We need the front end piece of a stepper motor. It carries the front bearing and bolts the motor to its host. Distances run rearwards from the mounting face.

- Host: NEMA 23, four M5 screws on a 47.14 mm square, pilot 38.1 ±0.03 mm, 1.6 mm high.
- Bearing: 22 mm across, 7 wide, front face at 1 mm. It must slide.
- Shaft: 7.8 mm across, passing through to the front.
- Stator: face at 9 mm, bore 35 H6, outline 56 mm square with corner notches whose walls are 18.8 mm from the axis. The rotor's air gap is 0.1 mm.
- Rotor core: starts at 10.7 mm.
- End windings: from 19 mm radius outwards to an octagon 49.4 mm across flats, one flat on top, 4.4 mm high off the stator, with pins to 5 mm at 26 mm radius, one in each of its eight corners.
- Four M3 countersunk screws, heads 6 mm across, at (-16, 23.7) and each quarter turn, sunk below the face.

The bearing loads it with 190 N across and 93 N forwards. IP40, 20,000 a year.

The 0.1 mm air gap decides this part. Screws in clearance holes cannot centre it, so eight ribs reach 1.3 mm into the stator's bore, turned to 34.99 mm. The bearing pocket, 22.01 mm, and the face on the stator are cut in the same chucking.

At 20,000 a year I die-cast it in A380. Casting gives the hollow, the ribs and the notches for the mounting screws; 0.4 mm of stock is left on the turned faces.

The flange is 56.4 mm square and 4.8 mm thick. The hollow is 5.8 mm deep, which leaves 1.4 mm over the coils and 0.8 mm over the pins. A ring recess in the pilot thins the metal there to 2.4 mm, close to the 2.8 mm wall round the bearing.

The shaft hole is 9 mm, a gap of 0.6 mm all round, too narrow for the 1 mm wire of IP40. Countersinks of 7.6 mm put the screw heads 0.55 mm under the face.

The model, in CadQuery:

```python
"""Front bell."""

import cadquery as cq
from math import cos, radians, sin, sqrt, tan

FLANGE, FLANGE_T, FLANGE_R, FLANGE_EDGE = 56.4, 4.8, 4, 0.4
MOUNT_PITCH, MOUNT_D = 47.14, 5.2
PILOT_D, PILOT_H = 38.1, 1.6
RELIEF_W, RELIEF_H = 1.1, 0.07
RECESS_MOUTH_D, RECESS_FLOOR_D, RECESS_Z = 32, 29.6, 0.8
NOSE_D, NOSE_H, NOSE_R, SHAFT_HOLE_D, SHAFT_HOLE_EDGE = 25.2, 1.1, 0.9, 9, 0.4
FRONT_L = 9
SQUARE, NOTCH, NOTCH_R = 56, 18.8, 2.2
TIE_AT = (-16, 23.7)
TIE_HOLE_D = 3.4
TIE_SINK_D = 7.6
OUTER_DRAFT, INNER_DRAFT, BOSS_DRAFT, CAST_R, STOCK = 1.3, 3, 2, 0.6, 0.4
ROOM = 25.3
ROOM_R = 3
FRONT_ROOM_H = 5.8
BOSS_D, RIB_W, REGISTER_H, REGISTER_FOOT = 27.6, 3, 1.3, 0.5
LEAD_IN = 0.3
BEARING_D = 22
POCKET_D, POCKET_R, POCKET_RELIEF_D, POCKET_RELIEF_H = BEARING_D + 0.01, 0.2, 16, 0.4
FRONT_BEARING_Z = 1
BORE = 35
POLES = 8
REGISTER_D = BORE - 0.01
EDGE = 0.2


def turned(points, angle):
    """Points (x, y) or (x, y, corner radius), turned about the axis."""
    c, s = cos(radians(angle)), sin(radians(angle))
    return [(x * c - y * s, x * s + y * c, *rest) for x, y, *rest in points]


def all_round(points, count):
    return [p for k in range(count) for p in turned(points, k * 360 / count)]


def outline(points, plane="XY", z=0):
    """A closed wire through points (x, y) or (x, y, corner radius)."""
    corners = []
    for before, (x, y, *radius), after in zip(points[-1:] + points[:-1], points, points[1:] + points[:1]):
        corner = cq.Vector(x, y)
        back, ahead = [(cq.Vector(*p[:2]) - corner).normalized() for p in (before, after)]
        setback = sum(radius) / tan(back.getAngle(ahead) / 2)
        corners.append((corner + back * setback, corner + ahead * setback, bool(radius)))
    start = corners[0][1]
    path = cq.Workplane(plane, origin=(0, 0, z)).moveTo(start.x, start.y)
    for enter, leave, rounded in corners[1:] + corners[:1]:
        path = path.lineTo(enter.x, enter.y)
        if rounded:
            path = path.tangentArcPoint(leave, relative=False)
    return path.close()


def section(points):
    """A half section (radius, z), revolved about the axis."""
    return outline(points, "XZ").revolve(360, (0, 0, 0), (0, 1, 0))


def lofted(*outlines):
    return cq.Workplane(obj=cq.Solid.makeLoft([o.val() for o in outlines], True))


def lean(height, angle):
    return height * tan(radians(angle))


def octagon(apothem, *radius):
    return all_round([(lean(apothem, 180 / POLES), apothem, *radius)], POLES)


def notched_square(grow=0):
    """The body's outline, with room at each corner for the mounting screws."""
    side, notch = SQUARE / 2 + grow, NOTCH + grow
    corner = [(side, notch, NOTCH_R + grow), (notch, notch, NOTCH_R - grow), (notch, side, NOTCH_R + grow)]
    return all_round(corner, 4)


def star(grow, z):
    """The outline of the bearing boss and its eight ribs."""
    boss, half, end = BOSS_D / 2 + grow, RIB_W / 2 + grow, REGISTER_D / 2 + STOCK + 0.1 + grow
    root_r, end_r = CAST_R + 0.5 - grow, 0.5 + grow
    root = sqrt((boss + root_r) ** 2 - (half + root_r) ** 2)
    x, y = [v * boss / (boss + root_r) for v in (root, half + root_r)]  # where the root fillet meets the boss
    rib = [(end - end_r, -half), (end, end_r - half), (end, half - end_r), (end - end_r, half), (root, half), (x, y)]
    path = cq.Workplane("XY", origin=(0, 0, z)).moveTo(root, -half)
    for k in range(POLES):
        a, b, c, d, e, f = turned(rib, k * 360 / POLES)
        g, h = turned([(x, -y), (root, -half)], (k + 1) * 360 / POLES)
        path = (
            path.lineTo(*a)
            .tangentArcPoint(b, relative=False)
            .lineTo(*c)
            .tangentArcPoint(d, relative=False)
            .lineTo(*e)
            .tangentArcPoint(f, relative=False)
            .tangentArcPoint(g, relative=False)
            .tangentArcPoint(h, relative=False)
        )
    return path.close()


def bell_room(face, floor):
    """A bell's hollow round the end turns, with the bearing boss and its eight ribs standing in it."""
    mouth, tip = face + STOCK, face + REGISTER_H + STOCK
    boss = lofted(star(lean(tip - floor, BOSS_DRAFT), floor), star(0, tip))
    room = lofted(*[outline(octagon(ROOM - lean(face - z, INNER_DRAFT), ROOM_R), z=z) for z in (floor, mouth)])
    return boss, room.cut(boss).faces("<Z").edges().fillet(CAST_R)


def front_casting():
    """The front bell as it leaves the die; the mounting face is z = 0 and the die parts at the flange's edge."""
    top, (boss, room) = FRONT_L + STOCK, bell_room(FRONT_L, FRONT_L - FRONT_ROOM_H)
    grow, pilot = (FLANGE - SQUARE) / 2, PILOT_D / 2 + STOCK

    def square(inset, z):
        return outline(all_round([(FLANGE / 2 - inset, FLANGE / 2 - inset, FLANGE_R - inset)], 4), z=z)

    flange = lofted(
        square(FLANGE_EDGE + STOCK, -STOCK),
        square(0, FLANGE_EDGE),
        square(lean(FLANGE_T - FLANGE_EDGE, OUTER_DRAFT), FLANGE_T),
    )
    body = lofted(*[outline(notched_square(grow - lean(z - FLANGE_EDGE, OUTER_DRAFT)), z=z) for z in (FLANGE_T, top)])
    spigot = section([(0, 0), (pilot + 0.1, 0), (pilot, -PILOT_H - STOCK), (0, -PILOT_H - STOCK)])
    flare = (RECESS_MOUTH_D - RECESS_FLOOR_D) / 2 / (PILOT_H + RECESS_Z)
    recess = [(0, -PILOT_H - STOCK), (RECESS_MOUTH_D / 2 + flare * STOCK, -PILOT_H - STOCK), (RECESS_FLOOR_D / 2, RECESS_Z, 0.4)]
    recess += [(NOSE_D / 2 + 0.2, RECESS_Z, 0.4), (NOSE_D / 2, -NOSE_H - STOCK, NOSE_R), (0, -NOSE_H - STOCK)]
    pocket, tip = POCKET_D / 2 - STOCK, top + REGISTER_H
    return (
        flange.union(body)
        .union(spigot)
        .cut(section(recess))
        .union(boss)
        .cut(room)
        .cut(section([(0, FRONT_BEARING_Z + STOCK), (pocket - 0.4, FRONT_BEARING_Z + STOCK, 0.8), (pocket, tip), (0, tip)]))
    )


def bell_seats(face, floor, hole_d):
    """What one chucking cuts from a bell: the face on the stack, the register in its bore, the bearing pocket and the shaft's hole."""
    tip, foot, far, back = face + REGISTER_H, face - REGISTER_FOOT, face + 3, floor - 5
    register, pocket, relief = REGISTER_D / 2, POCKET_D / 2, floor - POCKET_RELIEF_H
    return section([
        (0, back), (hole_d / 2, back), (hole_d / 2, relief), (POCKET_RELIEF_D / 2 - POCKET_RELIEF_H, relief), (POCKET_RELIEF_D / 2, floor),
        (pocket, floor, POCKET_R), (pocket, tip - LEAD_IN), (pocket + LEAD_IN, tip), (register - LEAD_IN, tip), (register, tip - LEAD_IN),
        (register, foot, 0.4), (register + 2, foot), (register + 2, face), (FLANGE, face), (FLANGE, far), (0, far),
    ])


pilot = PILOT_D / 2
face = [(0, -3), (FLANGE, -3), (FLANGE, 0), (pilot + RELIEF_W, 0), (pilot + 0.2, RELIEF_H), (pilot, RELIEF_H), (pilot, EDGE - PILOT_H), (pilot - EDGE, -PILOT_H)]
face += [(NOSE_D / 2 + 1, -PILOT_H), (NOSE_D / 2 + 1, -NOSE_H), (0, -NOSE_H)]
shaft_edge = cq.Solid.makeCone(
    SHAFT_HOLE_D / 2 + SHAFT_HOLE_EDGE, SHAFT_HOLE_D / 2 - SHAFT_HOLE_EDGE, 2 * SHAFT_HOLE_EDGE, cq.Vector(0, 0, -NOSE_H)
)

bell = front_casting().cut(bell_seats(FRONT_L, FRONT_BEARING_Z, SHAFT_HOLE_D)).cut(section(face))
# the screw holes are sunk from the mounting face; YX looks down, with x and y exchanged
bell = (
    bell.copyWorkplane(cq.Workplane("YX"))
    .rarray(MOUNT_PITCH, MOUNT_PITCH, 2, 2)
    .cskHole(MOUNT_D, MOUNT_D + 2 * EDGE, 90)
    .pushPoints([(y, x) for x, y in all_round([TIE_AT], 4)])
    .cskHole(TIE_HOLE_D, TIE_SINK_D, 90)
    .cut(cq.Workplane(obj=shaft_edge))
)

result = bell
```
